One bracket should hold the line path of a small sampling winch, all but the block, which hangs from the tower above. Datum: drum axis at the bracket's front face; x right, z up.

- Motor behind: 45 mm spigot, four M6 on 60 mm; 5.4 kg, 420 mm long.
- Drum in front, its line 44 mm ahead of the face.
- Guide sheave spindle: M6 at (-132, 40).
- Stay to the tower: 8 mm shoulder screw at (-132, 110).
- Line counter: M5 at x = ±65, z = 118 and 188.
- Line keepers: M5 at (98, ±23) and (-167, 45).

It bolts with M8 to the flat top of a box 114 mm below the axis. That top starts at x = -13, runs to the right, and reaches 186 mm behind the face.

A snagged line pulls 930 N upward at the drum. It is used outdoors on a rover, in spray.

Drum, sheave, counter and keepers must line up with one another, so I put all their holes in one flat web, cut by laser in one setting. A single bend makes the foot. The sheet is 6 mm 5052, anodised.

The web is 200 mm wide and rises 210 mm above the axis to take the counter. It widens only where something needs it: to the left for sheave, stay and keeper, and by 10 mm on the right for the other two keepers.

The foot runs back 170 mm under the motor, with four M8 holes at x = 5 and 80, all over the box. The line pulls 47 mm ahead of the web's middle, which makes 44 N m, and the motor's weight adds 11 N m. Only 113 mm of the bend stands on the box; on that width the stress in the bend is about 81 MPa, without counting the stay. The pull also lifts the foot, so the moment grows to 80 N m at the front bolts, 32 mm behind the face. Their two holes leave 95 mm of that width, and the stress there is about 140 MPa, again without the stay. 5052-H32 yields at 160 MPa or more, so the foot holds, but with little to spare.

CAD program (CadQuery, mm):

```python
"""Winch bracket. Its origin is the drum's axis, on the front of the web."""

import math
import cadquery as cq

FRAME_Z = 893
SKIN = 2
DECK_Z = FRAME_Z + SKIN
PROFILE = 30
RACK_TOP = DECK_Z + PROFILE
TRAY_T = 5
BOX = (280, 460, 116)
TRAY_Z = RACK_TOP + TRAY_T
WINCH_X = 372
WINCH_Z = 1160
WINCH_R = 95
WEB_W = 200
WEB_T = 6
WEB_TOP = 1370
WEB_FOOT = 170
WINCH_PCD = 60
WINCH_FEET = [(x, y) for x in (5, 80) for y in (32, 150)]
COUNTER_Z = 1313
COUNTER_SCREWS = [(x, z) for x in (-65, 65) for z in (-35, 35)]
GUIDE_X = 240
GUIDE_Z = 1200
GUIDE_R = 25
SHEAVE_RIM = GUIDE_R + 4
KEEPER_R = 5
KEEPER_GAP = 0.8
STAY_Z = 1270


def polar(r, angle):
    return r * math.cos(math.radians(angle)), r * math.sin(math.radians(angle))


foot, top, ear, half = TRAY_Z + BOX[2] - WINCH_Z, WEB_TOP - WINCH_Z, GUIDE_X - WINCH_X, WEB_W / 2
guide, stay = GUIDE_Z - WINCH_Z, STAY_Z - WINCH_Z
bend = 1.25 * WEB_T + WEB_T  # outside radius of the fold

kx, kz = polar(SHEAVE_RIM + KEEPER_GAP + KEEPER_R, 172)
KEEPERS = [(ear + kx, guide + kz), *[polar(WINCH_R + KEEPER_GAP + KEEPER_R, a) for a in (13, -13)]]

# the folded foot
flange = (
    cq.Workplane("YZ")
    .moveTo(WEB_FOOT, foot)
    .lineTo(bend, foot)
    .tangentArcPoint((0, foot + bend), relative=False)
    .lineTo(0, foot + 30)
    .lineTo(WEB_T, foot + 30)
    .lineTo(WEB_T, foot + bend)
    .tangentArcPoint((bend, foot + WEB_T), relative=False)
    .lineTo(WEB_FOOT, foot + WEB_T)
    .close()
    .extrude(half, both=True)
)

# the web, with its ear for the guide sheave
web = (
    cq.Workplane("XZ")
    .polyline([
        (half, foot + 30), (half, -55), (half + 10, -35), (half + 10, 35), (half, 55), (half, top), (-half, top),
        (-half, stay + 40), (ear - 18, stay + 14), (ear - 52, guide - 6),
        (-half, guide - 60), (-half, foot + 30),
    ])
    .close()
    .extrude(-WEB_T)
    .edges("|Y and (not(<Z or >Z))").fillet(10)
    .edges("|Y and >Z").fillet(15)
)

bracket = flange.union(web)

# holes in the web
bracket = (
    bracket.copyWorkplane(cq.Workplane("XZ"))
    .pushPoints([(0, 0)]).circle(45.3 / 2).cutBlind(-WEB_T)
    .pushPoints([polar(WINCH_PCD / 2, 45 + 90 * k) for k in range(4)] + [(ear, guide)])
    .circle(6.6 / 2).cutBlind(-WEB_T)
    .pushPoints([(x, COUNTER_Z - WINCH_Z + z) for x, z in COUNTER_SCREWS] + KEEPERS)
    .circle(5.5 / 2).cutBlind(-WEB_T)
    .pushPoints([(ear, stay)]).circle(9 / 2).cutBlind(-WEB_T)
)

# holes in the foot
bracket = (
    bracket.copyWorkplane(cq.Workplane("XY", origin=(0, 0, foot)))
    .pushPoints(WINCH_FEET).circle(9 / 2).cutBlind(WEB_T)
)

result = bracket
```
